Two of these hang a drone's battery tray from the side rails and guide the pack as it is dropped in, often by feel. They are identical, one turned half round: 2,000 a year.

Datum: middle of the tray, underside of its floor plate; x toward the rail.
- Floor plate: 2 mm thick, 4.5 mm holes at x = 106, y = ±44.
- Rail: x = 141 to 158, top at z = 254, M4 threads at x = 149.5, y = ±18. It ends at y = 41.
- Pack: x ±118.15, y ±57.85, 290.8 mm high, 8.5 kg, standing on the floor plate on feet 5 mm high. A peg under it at x = 86, y = 0 passes through a 16 mm hole in the plate, down to z = -2.
- A cross member stands at y = -61, up to z = 254.

Two pumps hang under the floor, 0.85 kg together with their fittings. In a hard climb with an empty tank everything weighs as if gravity were 31 m/s², which puts 145 N on each side. Spray and rinse water get in.

One folded sheet can be hanger, wall and guide at once. I laser-cut it from 2 mm 5052-H32, bend it on the brake and anodise it.

The wall stands at x = 119, 0.85 mm from the pack. A foot turns in under the floor plate, and a hanger turns out over the rail. The hanger spans 20 mm from wall to rail: 145 N x 21 mm, from the wall's middle, over the 93 mm that lie on the rail gives 49 MPa. Two 76 x 96 mm windows lighten the wall, which carries little.

Flanges at front and rear reach 22 mm inward and leave the pack 0.5 mm of play. Their outer faces at y = ±60.35 just clear the cross member. Above it, at z = 260, they splay out by 25° over 16 mm. So the pack finds its way even when it comes in a few millimetres too far forward or back.

Left square, the free corners of these splayed lips would be sharp, just where hands guide the pack. So I round them to 5 mm in the blank, which leaves 8 mm of each lip's 18 mm edge straight, and deburr all edges before bending and anodising.

The model, in CadQuery:

```python
"""Battery cheek. Its front and rear flanges guide the pack from their flared mouths down to the floor."""

import math
import cadquery as cq

CLEAR = {3: 3.4, 4: 4.5, 5: 5.5, 6: 6.6}
ARM_Z = 508
BAR_W = 17
BAR_H = 40
FRAME_TOP = ARM_Z + BAR_H / 2
RAIL_IN = 141
RAIL_OUT, RAIL_X = RAIL_IN + BAR_W, RAIL_IN + BAR_W / 2
SHEET_T = 2
SHEET_R = 2
BATTERY = (236.3, 115.7, 290.8)
BATTERY_Y, TRAY_Z, TRAY_HALF_W, TRAY_HALF_L = 165, 274, 119, 55
GUIDE_W, GUIDE_PLAY, GUIDE_FLARE, GUIDE_LIP, GUIDE_LIP_R = 22, 0.5, 25, 16, 5
TRAY_SCREWS, FLOOR_BOLTS, BATTERY_PEG_X = (BATTERY_Y - 18, BATTERY_Y + 18), [(x, y) for x in (-106, 106) for y in (-44, 44)], 86


def sin(angle):
    return math.sin(math.radians(angle))


def cos(angle):
    return math.cos(math.radians(angle))


def tan(angle):
    return math.tan(math.radians(angle))


def polar(r, angle, centre=(0, 0)):
    return (centre[0] + r * cos(angle), centre[1] + r * sin(angle))


def shape(outline):
    """A face from corners (x, y) or (x, y, radius)."""
    points = [p[:2] for p in outline]
    sketch = cq.Sketch().polygon(points + points[:1])
    for p in outline:
        if len(p) > 2:
            sketch = sketch.reset().vertices(cq.selectors.NearestToPointSelector((p[0], p[1], 0))).fillet(p[2])
    return sketch.reset()


TRAY_DEPTH = FRAME_TOP - TRAY_Z
GUIDE_Y, GUIDE_Z, GUIDE_MOUTH = BATTERY[1] / 2 + GUIDE_PLAY, (10, TRAY_DEPTH - 8), TRAY_DEPTH + 6
half = TRAY_HALF_L - 3
tip, outer = TRAY_HALF_W - GUIDE_W, SHEET_R + SHEET_T
wall = TRAY_HALF_W + SHEET_T

# bent sheet: floor flange, wall and rail flange
section = shape([
    (BATTERY_PEG_X + 10, -SHEET_T),
    (wall, -SHEET_T, outer),
    (wall, TRAY_DEPTH, SHEET_R),
    (RAIL_OUT - 1, TRAY_DEPTH),
    (RAIL_OUT - 1, TRAY_DEPTH + SHEET_T),
    (TRAY_HALF_W, TRAY_DEPTH + SHEET_T, outer),
    (TRAY_HALF_W, 0, SHEET_R),
    (BATTERY_PEG_X + 10, 0),
])
holes = (
    cq.Workplane("XY", origin=(0, 0, -SHEET_T))
    .pushPoints([(RAIL_X, y - BATTERY_Y) for y in TRAY_SCREWS] + [(x, y) for x, y in FLOOR_BOLTS if x > 0])
    .circle(CLEAR[4] / 2)
    .extrude(TRAY_DEPTH + 2 * SHEET_T)
)
windows = (
    cq.Workplane("YZ", origin=(TRAY_HALF_W, 0, 0))
    .pushPoints([(0, z) for z in (72, 184)])
    .rect(76, 96)
    .extrude(SHEET_T)
    .edges("|X")
    .fillet(3)
)
sheet = cq.Workplane("XZ").placeSketch(section).extrude(half, both=True).cut(holes).cut(windows)

# guide flange with its flared lip
knee, heel = (GUIDE_Y, GUIDE_MOUTH), (GUIDE_Y + SHEET_T, GUIDE_MOUTH - SHEET_T * tan(GUIDE_FLARE / 2))
lip = polar(GUIDE_LIP, 90 - GUIDE_FLARE, knee)
flange = shape([
    (TRAY_HALF_W, half),
    (wall, half),
    (wall, GUIDE_Y + SHEET_T, outer),
    (tip, GUIDE_Y + SHEET_T),
    (tip, GUIDE_Y),
    (TRAY_HALF_W, GUIDE_Y, SHEET_R),
])
flare = shape([
    (heel[0], GUIDE_Z[1]),
    (*heel, SHEET_R),
    polar(SHEET_T, -GUIDE_FLARE, lip),
    lip,
    (*knee, outer),
    (GUIDE_Y, GUIDE_Z[1]),
])
mouth = cq.Workplane("YZ", origin=(tip, 0, 0)).placeSketch(flare).extrude(TRAY_HALF_W - outer - tip)
guide = (
    cq.Workplane("XY", origin=(0, 0, GUIDE_Z[0]))
    .placeSketch(flange)
    .extrude(GUIDE_Z[1] - GUIDE_Z[0])
    .union(mouth)
    .edges(">>Z[-2]")
    .fillet(GUIDE_LIP_R)  # the lip's free corners, where hands guide the pack; all edges are deburred
)

result = sheet.union(guide).union(guide.mirror("XZ"))
```
